- Spaces two sides of a winch frame and serves as the axle for a roller, a lever or a sliding carriage.
- Datum: the inner face of one side. The other face is 265 mm away.
- Each side is 4.76 mm aluminium with a 6.6 mm hole on the rod's axis.
- Plastic rollers with 13.5 mm bores turn on it; plastic bushes with 13 mm bores turn or slide on it.
- Worst load: 156 N across the middle, when the line snags.
- Open to damp air and dripping lake water, without grease.
- Seven in each winch, 140 a year.

The bushes decide the diameter: 12.7 mm bar leaves 0.3 mm in their 13 mm bores. It is stiff enough. With 156 N in the middle of 265 mm the moment is 10.3 N m, the stress 10,300/201 = 51 MPa and the sag about 0.25 mm. An 8 mm rod would reach 205 MPa and sag 1.6 mm.

I use bright 316 bar, because its drawn surface is smooth enough for acetal and needs no turning along its length. The work is facing to 265 mm, a 0.5 mm chamfer, and an M6 thread 14 mm deep in each end. A 16 mm screw through the side engages 11 mm and can't bottom. The square end faces clamp against the sides and set their spacing, so the rod needs no shoulders or nuts.

CAD program (build123d, mm):

```python
"""Tie rod."""

from build123d import *

PITCH = {3: 0.5, 4: 0.7, 5: 0.8, 6: 1, 8: 1.25, 10: 1.5}  # metric coarse threads
MOTOR_CHEEK_X = 99
RING_CHEEK_X = -166
SPAN = MOTOR_CHEEK_X - RING_CHEEK_X
ROD_D = 12.7
ROD_THREAD = 14
UP = (Align.CENTER, Align.CENTER, Align.MIN)
DOWN = (Align.CENTER, Align.CENTER, Align.MAX)
d = ROD_D
length = SPAN
thread = 6
depth = ROD_THREAD

core = thread - PITCH[thread]
with BuildPart() as bar:
    Cylinder(d / 2, length, align=UP)
    chamfer(bar.edges().filter_by(GeomType.CIRCLE), 0.5)
    with Locations(Pos(0, 0, length), Rot(180, 0, 0)):
        Cylinder(thread / 2, depth, align=DOWN, mode=Mode.SUBTRACT)
        Cylinder(core / 2, depth + 3 * PITCH[thread], align=DOWN, mode=Mode.SUBTRACT)

result = bar.part
```
